One small pin does two jobs in a cabinet's lock, so 40,000 are needed a year. Both times it is riveted into a 3 mm steel plate through a 3.7 mm hole. In the first place it rides on a crank and pushes up under a sliding bar's head, which begins 5.5 mm from the plate; a forced key loads it with 100 N. In the second it stops a drawer: a plastic ramp, whose face is 2.8 mm from the plate, runs into it with 220 N, and the drawer's wall, 13.8 mm from the plate, must stay clear. The mechanism's geometry is laid out for a working diameter of 6 mm. It rubs dry, indoors.

Reach settles the length. At 12 mm the pin stays 1.8 mm clear of the drawer's wall, overlaps the ramp by 9.2 mm and the bar's head by 6.5, so one pin serves both places.

The drawer stop is the harder case: 220 N acts 7.4 mm from the plate, a moment of 1,630 Nmm. In the 6 mm body that is 77 MPa. At the plate the body's shoulder takes the moment. It bears 3 mm from the axis and pulls the tail with about 540 N, or 56 MPa in its 3.5 mm section. This holds only if the rivet is set tight, so the shoulder must seat flat.

The tail passes through the 3 mm plate and is set to a head 5.5 mm across and 1.2 high. Before riveting it is plain and 6.3 mm long, enough to fill the hole and form the head. The free end is rounded to 0.5 mm. A plain shouldered shape without undercuts can be cold headed from soft C10C, which also rivets well. It is zinc plated.

The part in CadQuery (millimetres):

```python
"""Crank pin, drawn as riveted; it is made with a plain tail 6.3 mm long."""

import cadquery as cq

BAR_T = 3
PIN_D, PIN_L, PIN_R, TAIL_D, RIVET_D, RIVET_H = 6, 12, 0.5, 3.5, 5.5, 1.2  # pins of crank and lock bar

pin = (
    cq.Workplane("XY")
    .circle(PIN_D / 2)
    .extrude(PIN_L)
    .faces(">Z")
    .edges()
    .fillet(PIN_R)
)
tail = cq.Workplane("XY").circle(TAIL_D / 2).extrude(-BAR_T)
rivet = cq.Workplane("XY").workplane(offset=-BAR_T).circle(RIVET_D / 2).extrude(-RIVET_H)

result = pin.union(tail).union(rivet)
```
